At the end of each arm of a spray drone, a housing carries the motor on top and its speed controller inside. 1,200 a year.
Datum: motor axis, z = 0 at the arm's axis; the arm comes from −x.
- Motor: seat at z = 20, 28 mm pilot, four M4 on a 44 mm circle from below. Its 93 mm bell turns above z = 26.5.
- Arm bracket: a saddle of 94 mm diameter; four M3 at y = ±25.5, z = ±14, whose tips reach x = −27.
- Cover: flat, at z = −27; three M3 at 41 mm radius, at 0, 142 and 218°; two 4 mm drains at x = 0, y = ±36.
- Inside: potted controller 52 × 36 × 16 mm standing on the cover. Leads enter through a 26 mm way along the arm; three motor wires with 5 mm plugs go up, 35 mm from the axis.
- Load: 88 N lift and 3.8 N·m about the motor axis.
- Spray and hosing.

One piece has to join motor, arm and cover, so I machine it from 6061-T6 round bar: the outside is turned to 94 mm to fit the saddle, and the room inside is milled. The wall is 1.5 mm and the motor deck 2.5 mm.

Three 10 mm columns stand in the room for the cover's screws. The two on the arm side also lie behind the bracket's screws. They give those M3 threads about 10 mm of metal, where the bare wall would give under 2. The cover's threads stop 7.5 mm deep, so even the drill point stays clear of the crossing bracket screws. Small 5 mm flats start the drill square on the round outside.

The rim rises 5 mm above the deck and leaves 1.5 mm under the bell, a narrow gap for splashes. An 11 mm hole passes the motor plugs one at a time, with a like hole opposite. A hose still drives water through the gap; it falls through these two holes, beside the potted controller, and leaves by the cover's drains below them.

CAD program (build123d, mm):

```python
"""Pod cup."""

from math import cos, hypot, radians, sin
from build123d import *

CABLE_BORE = 26
POD_D, POD_WALL, POD_BOTTOM, POD_TOP, POD_DECK, POD_DECK_T = 94, 1.5, -27, 25, 20, 2.5
COLUMN_R, COLUMN_D, COLUMN_ANGLES, COLUMN_BLEND, COVER_TAP = 41, 10, (0, 142, 218), 8.5, 6
PHASE_HOLE, PHASE_R, PHASE_ANGLES = 11, 35, (90, 270)
BRACKET_HOLES, BRACKET_SEAT = [(y, z) for y in (-25.5, 25.5) for z in (-14, 14)], 37.5
BASE_PILOT = 28
BASE_PCD = 44
PITCH = {3: 0.5, 4: 0.7, 5: 0.8, 6: 1, 8: 1}
CLEAR = {3: 3.4, 4: 4.5, 5: 5.5}
X = Vector(1, 0, 0)
Z = Vector(0, 0, 1)
UP = (Align.CENTER, Align.CENTER, Align.MIN)


def polar(r, angle):
    return r * cos(radians(angle)), r * sin(radians(angle))


def facing(at, way):
    """A place at a point, with its z along way."""
    return Location(Plane(at, z_dir=way))


def rod(at, way, d, length, mode=Mode.ADD):
    with Locations(facing(at, way)):
        Cylinder(d / 2, length, align=UP, mode=mode)


def hole(at, way, d, depth):
    rod(at, way, d, depth, Mode.SUBTRACT)


def tapped(at, way, d, depth):
    """A blind thread, drilled three pitches deeper."""
    hole(at, way, d, depth)
    hole(at, way, d - PITCH[d], depth + 3 * PITCH[d])


def chamfered(points):
    """Points (r, z); a third number chamfers that corner."""
    out = []
    for k, (r, z, *size) in enumerate(points):
        for near in (points[k - 1], points[(k + 1) % len(points)]) if size else ():
            step = size[0] / hypot(near[0] - r, near[1] - z)
            out.append((r + (near[0] - r) * step, z + (near[1] - z) * step))
        out += [] if size else [(r, z)]
    return out


def half_section(points, plane=Plane.XZ):
    with BuildSketch(plane) as section:
        Polygon(*chamfered(points), align=None)
    return section.sketch


COLUMNS = [polar(COLUMN_R, a) for a in COLUMN_ANGLES]
BASE_HOLES = [polar(BASE_PCD / 2, 45 + 90 * k) for k in range(4)]
PHASE_HOLES = [polar(PHASE_R, a) for a in PHASE_ANGLES]
POD_CEILING = POD_DECK - POD_DECK_T
POD_SECTION = [(POD_D / 2, POD_BOTTOM, 0.5), (POD_D / 2, POD_TOP, 0.3), (POD_D / 2 - POD_WALL, POD_TOP), (POD_D / 2 - POD_WALL, POD_DECK),
               (BASE_PILOT / 2, POD_DECK, 0.3), (BASE_PILOT / 2, POD_BOTTOM)]


def pod_room():
    """The room for the speed controller, between three screw columns."""
    with BuildSketch(Plane.XY.offset(POD_BOTTOM)) as room:
        Circle(POD_D / 2 - POD_WALL)
        with Locations(*COLUMNS):
            Circle(COLUMN_D / 2, mode=Mode.SUBTRACT)
        fillet([v for v in room.vertices() if hypot(v.X, v.Y) > COLUMN_R and min(hypot(v.X - x, v.Y - y) for x, y in COLUMNS) < COLUMN_D], COLUMN_BLEND)
    return room.sketch


with BuildPart() as cup:
    revolve(half_section(POD_SECTION), Axis.Z)
    extrude(pod_room(), POD_CEILING - POD_BOTTOM, dir=Z, mode=Mode.SUBTRACT)
    for x, y in COLUMNS:
        tapped((x, y, POD_BOTTOM), Z, 3, COVER_TAP + 1.5)
    for d, places in ((CLEAR[4], BASE_HOLES), (PHASE_HOLE, PHASE_HOLES)):
        for x, y in places:
            hole((x, y, POD_CEILING), Z, d, POD_DECK_T)
    hole((0, 0, 0), -X, CABLE_BORE, POD_D)
    for y, z in BRACKET_HOLES:
        hole((-BRACKET_SEAT, y, z), -X, 5, POD_D)  # a flat for the drill to start on
        hole((0, y, z), -X, 3, POD_D)

result = cup.part
```
